The free end of a pool cleaner's sweeping hose needs something soft that wipes dust loose and keeps the hose's mouth from striking walls and liner. It covers the last 60 mm of a 12.7 mm hose that has a jet of water leaving its end; one fixed collar stands just ahead of it, and a second, 22 mm across and 22 mm long, is pushed onto the hose's last 22 mm to keep it on. It works in chlorinated water, is replaced by hand when worn, and 40,000 are needed a year besides spares.

Open-cell foam wipes without scratching, fills with water and so doesn't float the hose up. It rises in a shut mould, which gives the bore and the stepped end in one go, with no cutting.

The body is 70 mm long, of which 10 mm stand ahead of the hose's mouth, and 51 mm across. That leaves about 19 mm of foam round the hose, and about 14 mm round the last collar, as a cushion against walls. The outer edges are rounded to 5 mm, since a sharp foam edge tears first.

The bore is 10.9 mm at its narrowest, so the foam squeezes the hose by 0.9 mm all round and doesn't spin loosely.

Grip alone wouldn't hold it against the whipping. A pocket 32 mm deep and slightly under 22 mm across takes the last collar, which sits on the pocket's floor. Sideways, the foam meets a wall first. End-on, a pocket only as deep as the 22 mm collar would leave collar and hose level with the foam, where they can touch; the further 10 mm put foam ahead of the hose's mouth there too, and the jet leaves through the open pocket. The foam is caught between the two collars. Pressing its end back bares the last collar, and pulling that off frees the foam for a change.

CAD program (CadQuery, mm):

```python
"""Scrubber. It is caught between two collars, of which the last lies sunk in its end."""

import cadquery as cq

HOSE_D = 12.7
BEAD_D, BEAD_L, SCRUBBER_D, SCRUBBER_L = 22, 22, 51, 60
SCRUBBER_NOSE = 10  # foam ahead of the hose's mouth, beyond the length on the hose

r, bore, half, pocket = SCRUBBER_D / 2, HOSE_D / 2 - 0.9, SCRUBBER_L / 2, BEAD_D / 2 - 0.4
scrubber = (
    cq.Workplane("XZ")
    .polyline([
        (bore + 0.5, -half), (r - 0.5, -half), (r, 0), (r - 0.5, half + SCRUBBER_NOSE),
        (pocket + 0.4, half + SCRUBBER_NOSE), (pocket, half - BEAD_L),
        (bore + 0.15, half - BEAD_L), (bore, 0),
    ])
    .close()
    .revolve(360, (0, 0, 0), (0, 1, 0))
    .edges(cq.selectors.RadiusNthSelector(-2))
    .fillet(5)
)

result = scrubber
```
